Two cabinet doors meet near the middle and are held by quarter-turn latches in the right one. At top and bottom, a latch's cam has to catch behind something fixed to the frame. One design should serve both places.
- Frame bars: 20 mm high, reaching from 3 to 43 mm behind the doors' front face.
- The lower latch's axis is 70 mm above its bar, and the upper one's is 59 mm below its bar. Each cam points at its bar, reaches 36 mm and is 18 mm wide.
- The cams' gripping face is 43 mm behind the doors' front.
- Both doors are 40 mm deep and should come to rest here. They part 60 mm left of the latches' axis.
- Overlap of cam and catch: at least 8 mm.
- Someone may pull a locked door with 200 N. 40 pieces a year.

The lower latch is farther from its bar, so it sets the height. Its cam ends 70 - 36 = 34 mm from the bar, and 8 mm of overlap makes 42 mm. The same plate at the top overlaps by 19 mm, which does no harm, so one part serves both.

The thickness follows from the depths. The doors end 40 mm back and the cam grips at 43, so a 3 mm plate fills the space: the doors rest on its front and the cam bears on its back. It is 130 mm wide, enough to reach behind the edges of both doors and across the cam, if its middle is welded 30 mm left of the latches' axis. It then ends 35 mm right of that axis and 35 mm left of the doors' parting.

A 200 N pull acts about 38 mm from the bar and bends the plate with 7.6 N m. It enters through the 18 mm cam and spreads at about 45 degrees, on the right only as far as the plate's end, so some 82 mm of the width carry it at the bar. That gives 62 MPa, which is little for mild steel. The part stays a plain laser-cut rectangle with 2 mm corners, welded to the bar along one long edge.

The model, in CadQuery:

```python
"""Strike, lying flat and centred on the origin. The doors rest on its face at z = 0, 40 behind their front; z runs on backward."""

import cadquery as cq

CAB_TOP = 1830
SKIN = 3
FRAME_TOP = CAB_TOP - SKIN
FRONT_BAR = 40, 20
SILL_Z = 623
LATCH_REACH = 36
LATCH_LAP = 8
DOOR_LATCHES = [(20, 1748, 90), (0, 1222, 180), (20, 703, -90)]  # x, z, where the cam points
STRIKE_W = 130
CATCH = LATCH_REACH - LATCH_LAP  # from a latch's axis to the edge that its cam goes behind


def make_pad(w, h, t, r=2):
    return cq.Workplane("XY").rect(w, h).extrude(t).edges("|Z").fillet(r)


def strike_height():
    """It reaches from its bar far enough for the cam to catch behind it, at the top latch and at the bottom one."""
    return max(FRAME_TOP - FRONT_BAR[1] - DOOR_LATCHES[0][1], DOOR_LATCHES[-1][1] - SILL_Z - FRONT_BAR[1] // 2) - CATCH


result = make_pad(STRIKE_W, strike_height(), SKIN)
```
